The rear half of a 400 V, three-pole breaker's housing holds the copper terminals and closes three arc compartments, 84 mm wide at 95 mm pitch, against 12 kV impulses and arc gas, with terminals at 110 °C. Heights counted from the rails, 60 x 15 mm bars pass through at 197 and 85, their heads seating 21 mm behind and 7 mm ahead of the joint with the front half on pairs of M6 bolts, 40 mm apart at 216 and 66; a transformer 87 x 42 x 25 mm rings each lower bar behind its seat, braids 60 mm wide sway over that seat's top edge, the front half's partitions have grooves 6.5 mm deep, and lids and hood are screwed on near the top, at 317. A fault presses each lower bar down with about 6.7 kN, 34 mm ahead of its seat; 20,000 a year.

A wall between live terminals has to insulate, stay stiff at 110 °C and resist arc gas, so it is compression moulded in glass-polyester compound (BMC), with draft and rounded inside corners. The partitions are 95 - 84 = 11 mm thick. Above the lower bars, tongues on them, 4 mm wide and 6 mm high, enter the front half's grooves and lengthen the surface path between poles from 11 to 23 mm.

Behind the upper heads the wall is 12 mm thick. Below, it steps forward to the lower heads and is 10 mm thick, which leaves a pocket 88 mm wide and 30 mm deep for each transformer. The 6.7 kN act ahead of this wall, so the bar bears on its slot and also pulls on its two M6 bolts, which is still to be tested. The pocket behind is 88 mm wide and the step in front only 82.6 mm, so with a flat floor about 3 mm would join this wall to the partitions, with a tenth of the bending strength of 10 mm. A ledge 9 mm wide and 5 mm high all round the pocket's floor makes the joint 8 mm thick, with 64% of that strength. The transformer's post holds it 6.5 mm off the floor, so it clears the ledge by 1.5 mm, and the 1 mm rounding in the ledge's corner by 0.5 mm. A rounded slope 66 mm wide takes off the step's top edge, where the braids would rub. Of the ten M6 tie bolts, four pass through sleeves in the partitions, so that the joint is also held between the poles. There the surface path meets the bolt's insert after 2.5 + 6 + 1 = 9.5 mm from either pole, so 19 mm remain, against the 14 mm of air that 12 kV ask for.

The part in build123d (millimetres):

```python
"""Rear housing. x = 0 is the middle pole, y = 0 the breaker's front face, 257 ahead of the joint, and z = 0 the rails; y runs rearward."""

from math import acos, atan2, cos, degrees, dist, radians, sin
from build123d import *

def polar(start, length, angle):
    return (start[0] + length * cos(radians(angle)), start[1] + length * sin(radians(angle)))


def heading(start, end):
    return degrees(atan2(end[1] - start[1], end[0] - start[0]))


def both(*spots):
    """Each spot on the left and on the right."""
    return [(hand * x, *rest) for x, *rest in spots for hand in (-1, 1)]


def row(count, pitch, middle=0):
    return [middle + (k - (count - 1) / 2) * pitch for k in range(count)]


HANDS = (-1, 1)
DRAFT = 0.5
CLEAR = {3: 3.4, 4: 4.5, 5: 5.5, 6: 6.6, 8: 9, 12: 13}
INSERT = {3: (5, 6), 4: (6.5, 8), 5: (8, 10), 6: (9, 12), 8: (12, 14)}  # outside diameter and length of the housing's self-tapping inserts
INSERT_THREAD = {3: (0.5, 4.6), 4: (0.75, 6), 5: (1, 7.3), 6: (1, 8.3), 8: (1.5, 11)}  # their outside pitch, and the hole that they cut into
SHORT_INSERT = 8  # in the rear wall and the transformers' posts
HOOD_SCREWS = both((110, 307))
POLES = row(3, 95)
PARTING = 257
HOUSING_REAR = 290
HOUSING_HALF, HOUSING_Z = 145, (12, 317)
SHOULDER_HALF, SHOULDER_Z = 160, 256
CELL_HALF, CELL_Y, CELL_FLOOR = 42, (143, 278), 20
PLUG_Y, PLUG_TOP, CT_FLOOR = 250, 116, 260
PLUG_HALF, PLUG_FOOT = CELL_HALF - 0.7, CELL_FLOOR + 1.4  # the tongues locate the halves; the rear wall's steps stand clear
HOUSING_R, NICHE_R = 4, 2  # inside corners of the main walls, and of the thinner ones
BRAID_RELIEF, RELIEF_R = (66, 9, 14), 8  # width, depth and height of the slope behind the braids
UPPER_TIES, LOWER_TIES = both((150, 274)), both((150, 134), (47.5, 19.5))
UPPER_TIE_Y = 275
INNER_TIES, INNER_TIE_Y, TIE_BOSS, TIE_SPIGOT = both((47.5, 122), (47.5, 216)), 281, 16, 11  # beside the contacts' thrust
TONGUE_H = 6
TONGUE_Z = (122, 310)
TIE_SEAT, REAR_CORE, CT_POCKET = (155, 26, 16), (149, 299, 10, 24), (88, CELL_FLOOR + 2, PLUG_TOP - 8)
CT_LEDGE = (9, 5, 1)  # width, height and inside corner of the ledge round the pocket's floor; it joins the wall to the partitions
CT_LEADS = -25
LEAD_WAYS = [x + CT_LEADS for x in POLES]  # grooves under the housing for the transformers' leads
BAR_W = 60
BAR_T = 15
UPPER_BAR, LOWER_BAR = (262, 197), (234, 85)  # inner end, middle height
HEAD_H = 23
HEAD_BOLT = 20
UPPER_HEAD_Z, LOWER_HEAD_Z = UPPER_BAR[1] + (BAR_T + HEAD_H) / 2, LOWER_BAR[1] - (BAR_T + HEAD_H) / 2
LID_SCREWS = (142, 283.5)
LID_PITCH = 52
LID_X = [u for x in POLES for u in row(2, LID_PITCH, x)]
CT_Y = 266.5
CT_SCREW_Z = 54


def across(x, way=1):
    return Plane(origin=(x, 0, 0), x_dir=(0, 1, 0), z_dir=(way, 0, 0))


def facing(y, way=1):
    return Plane(origin=(0, y, 0), x_dir=(1, 0, 0), z_dir=(0, way, 0))


def level(z=0, way=1):
    return Plane(origin=(0, 0, z), x_dir=(1, 0, 0), z_dir=(0, 0, way))


def rects(plane, *spans, r=0):
    """Rectangles, each (from, to, from, to)."""
    with BuildSketch(plane) as sketch:
        for u0, u1, v0, v1 in spans:
            with Locations(((u0 + u1) / 2, sum(plane.y_dir) * (v0 + v1) / 2)):
                if r:
                    RectangleRounded(abs(u1 - u0), abs(v1 - v0), r)
                else:
                    Rectangle(abs(u1 - u0), abs(v1 - v0))
    return sketch.sketch


def discs(plane, d, *centres):
    with BuildSketch(plane) as sketch:
        with Locations(*[(u, sum(plane.y_dir) * v) for u, v in centres or [(0, 0)]]):
            Circle(d / 2)
    return sketch.sketch


def outline(plane, *corners):
    """A taut line, anticlockwise, round corners (u, v) and circles (u, v, radius); a negative radius is hollow."""
    up = round(sum(plane.y_dir))
    eyes = [((c[0], up * c[1]), c[2] if len(c) > 2 else 0) for c in corners][::up]
    pairs = list(zip(eyes, eyes[1:] + eyes[:1]))
    normals = [heading(a, b) - degrees(acos((ra - rb) / dist(a, b))) for (a, ra), (b, rb) in pairs]
    with BuildSketch(plane) as sketch:
        with BuildLine():
            for ((a, ra), (b, rb)), normal, following in zip(pairs, normals, normals[1:] + normals[:1]):
                Line(polar(a, ra, normal), polar(b, rb, normal))
                if rb:
                    bend = (following - normal) % 360 if rb > 0 else -((normal - following) % 360)
                    ThreePointArc(polar(b, rb, normal), polar(b, rb, normal + bend / 2), polar(b, rb, following))
        make_face()
    return sketch.sketch


def eased(sketch, r, *working):
    """The sketch with its sharp corners rounded for the die, but for the working ones."""
    edges = sketch.face().outer_wire().order_edges()
    sharp = [b @ 0 for a, b in zip(edges[-1:] + edges[:-1], edges) if (a % 1).get_angle(b % 0) > 1]
    return sketch.face().fillet_2d(r, [sketch.vertices().sort_by_distance(at)[0] for at in sharp if all((at - keep).length > 0.1 for keep in working)])


def drafted(sketch, depth, angle=DRAFT):
    """The sketch's faces extruded with draft, narrowing as they go."""
    planes = [Plane(face) for face in sketch.faces()]
    return [plane.location * Solid.extrude_taper(plane.location.inverse() * face, (0, 0, depth), angle) for plane, face in zip(planes, sketch.faces())]


def dished(sketch, depth, r, angle=DRAFT):
    """Drafted pockets, with a fillet round each floor."""
    way = Axis((0, 0, 0), sketch.faces()[0].normal_at())
    return [pocket.fillet(r, pocket.faces().sort_by(way)[-1].edges()) for pocket in drafted(sketch, depth, angle)]


def rooted(sketch, depth, r):
    """Drafted bosses, with a fillet round each foot."""
    bosses = []
    for face in sketch.faces():
        plane = Plane(face)
        with BuildPart(mode=Mode.PRIVATE) as boss:
            extrude(rects(plane, about(0, 0, 600, 600)), -1)
            add(drafted(face, depth))
            fillet(feet(boss, plane), r)
            split(bisect_by=plane)
        bosses.append(boss.solid())
    return bosses


def taper(depth, angle=DRAFT):
    """What a drafted wall leans over this depth."""
    return depth * sin(radians(angle))


def cored(plane, d, depth, *centres):
    """Moulded holes that narrow to d at this depth."""
    return drafted(discs(plane, d + 2 * taper(depth), *centres), depth)


def insert_holes(plane, size, spare, *centres, length=None):
    """They have the insert's pilot diameter half-way along it."""
    length = length or INSERT[size][1]
    return drafted(discs(plane, INSERT_THREAD[size][1] + taper(length), *centres), length + spare)


def about(u, v, wide, high):
    return (u - wide / 2, u + wide / 2, v - high / 2, v + high / 2)


def grown(span, by):
    return (span[0] - by, span[1] + by, span[2] - by, span[3] + by)


def feet(piece, plane):
    """The inside corners where walls, ribs and bosses rise from a floor."""
    floors = [face for face in piece.faces().filter_by(plane) if plane.contains(face.center()) and face.normal_at() == plane.z_dir]
    rising = {edge for face in piece.faces() if (face.center() - plane.origin).dot(plane.z_dir) > 0.1 for edge in face.edges()}
    return [edge for floor in floors for edge in floor.edges() if edge in rising]


TONGUES = [(*row(2, 4, x), *TONGUE_Z) for x in row(2, POLES[2])]


def housing_blank(way, depth, lug):
    """Body, shoulders and tie lugs of one half, from the parting."""
    parting, (x, z) = facing(PARTING, way), LOWER_TIES[1]
    body = drafted(rects(parting, (-HOUSING_HALF, HOUSING_HALF, *HOUSING_Z), r=3), depth)
    shoulders = drafted(rects(parting, (-SHOULDER_HALF, SHOULDER_HALF, SHOULDER_Z, HOUSING_Z[1]), r=2), depth)
    return body + shoulders + drafted(rects(parting, about(0, z, 2 * x + 14, 14), r=2), lug)


def lead_ways(face):
    depth = abs(face.origin.Y - PARTING)
    return drafted(rects(face, *[grown(about(x, HOUSING_Z[0], 6, 9), taper(depth)) for x in LEAD_WAYS]), depth)


def tongues(depth, play=0):
    """The rear half's tongues between the poles; they widen into a sleeve round each inner tie bolt."""
    parting = facing(PARTING, -1)
    return drafted(rects(parting, *[grown(span, play) for span in TONGUES]), depth) + drafted(discs(parting, TIE_SPIGOT + 2 * play, *INNER_TIES), depth)


def braid_relief(x):
    """A rounded slope on the wall's step; the braids pass it with 2 to spare as the contacts close."""
    wide, deep, high = BRAID_RELIEF
    plane, foot, brow = across(x), (PLUG_Y, PLUG_TOP - high), (PLUG_Y + deep, PLUG_TOP + taper(deep))
    clear = [(brow[0] + RELIEF_R, brow[1]), (brow[0] + RELIEF_R, PLUG_TOP + 2), (PLUG_Y - 2, PLUG_TOP + 2), (PLUG_Y - 2, foot[1] - RELIEF_R), (PLUG_Y, foot[1] - RELIEF_R)]
    slope = eased(outline(plane, foot, brow, *clear), RELIEF_R, *[plane.from_local_coords(corner) for corner in clear])
    return extrude(slope, wide / 2, both=True, mode=Mode.PRIVATE)


parting, rear, top = facing(PARTING), facing(HOUSING_REAR, -1), HOUSING_Z[1]
bolts = [x + hand * HEAD_BOLT for x in POLES for hand in HANDS]
with BuildPart() as housing:
    add(housing_blank(1, HOUSING_REAR - PARTING, HOUSING_REAR - PARTING))
    extrude(rects(level(top, -1), (2 - SHOULDER_HALF, SHOULDER_HALF - 2, PARTING, HOUSING_REAR)), 3)
    add(dished(rects(parting, *[(x - CELL_HALF, x + CELL_HALF, PLUG_TOP, top + 10) for x in POLES], r=3), CELL_Y[1] - PARTING, NICHE_R), mode=Mode.SUBTRACT)
    # below, the wall steps into the front half and leaves pockets for the transformers
    add(drafted(rects(facing(PARTING, -1), *[(x - PLUG_HALF, x + PLUG_HALF, PLUG_FOOT, PLUG_TOP - 0.3) for x in POLES], r=8), PARTING - PLUG_Y))
    add(drafted(discs(facing(CELL_Y[1], -1), TIE_BOSS + 2 * taper(CELL_Y[1] - PARTING), *INNER_TIES), CELL_Y[1] - PARTING))
    add([braid_relief(x) for x in POLES], mode=Mode.SUBTRACT)
    add(tongues(TONGUE_H))
    wide, high, corner = CT_LEDGE
    for inset, floor, r in ((0, CT_FLOOR + high, corner), (wide, CT_FLOOR, HOUSING_R)):
        add(dished(rects(rear, *[grown((*row(2, CT_POCKET[0], x), *CT_POCKET[1:]), -inset) for x in POLES], r=12), HOUSING_REAR - floor, r), mode=Mode.SUBTRACT)
    posts = [(x, CT_SCREW_Z) for x in POLES]
    add(rooted(discs(facing(CT_FLOOR), 16, *posts), CT_Y - CT_FLOOR, NICHE_R))
    add(insert_holes(facing(CT_Y, -1), 5, 3, *posts, length=SHORT_INSERT), mode=Mode.SUBTRACT)
    for z, head_z, wall_y in ((UPPER_BAR[1], UPPER_HEAD_Z, HOUSING_REAR), (LOWER_BAR[1], LOWER_HEAD_Z, CT_FLOOR)):
        add(drafted(rects(facing(wall_y, -1), *[about(x, z, BAR_W + 0.8, BAR_T + 0.8) for x in POLES]), 13), mode=Mode.SUBTRACT)
        add(cored(facing(wall_y, -1), CLEAR[6], 13, *[(x, head_z) for x in bolts]), mode=Mode.SUBTRACT)
    # seats of the tie bolts; cored shoulders
    add(drafted(rects(rear, *[about(x, UPPER_TIES[0][1], *size) for x, *size in both(TIE_SEAT)], r=3), HOUSING_REAR - UPPER_TIE_Y), mode=Mode.SUBTRACT)
    add(dished(rects(rear, *[about(*core) for core in both(REAR_CORE)], r=3), 26, NICHE_R), mode=Mode.SUBTRACT)
    add(lead_ways(rear), mode=Mode.SUBTRACT)
    add(drafted(rects(rear, *[about(x, CELL_FLOOR, 9, 20) for x in LEAD_WAYS]), 8), mode=Mode.SUBTRACT)
    for seat, ties in ((UPPER_TIE_Y, UPPER_TIES), (HOUSING_REAR, LOWER_TIES)):
        add(cored(facing(seat, -1), 6.4, seat - PARTING, *ties), mode=Mode.SUBTRACT)
    add(cored(rear, 13, HOUSING_REAR - INNER_TIE_Y, *INNER_TIES), mode=Mode.SUBTRACT)
    add(cored(facing(INNER_TIE_Y, -1), 6.4, INNER_TIE_Y - PARTING + TONGUE_H, *INNER_TIES), mode=Mode.SUBTRACT)
    add(insert_holes(rear, 5, 1, *HOOD_SCREWS, length=SHORT_INSERT), mode=Mode.SUBTRACT)
    add(insert_holes(level(top, -1), 4, 4, *[(x, LID_SCREWS[1]) for x in LID_X]), mode=Mode.SUBTRACT)

result = housing.part
```
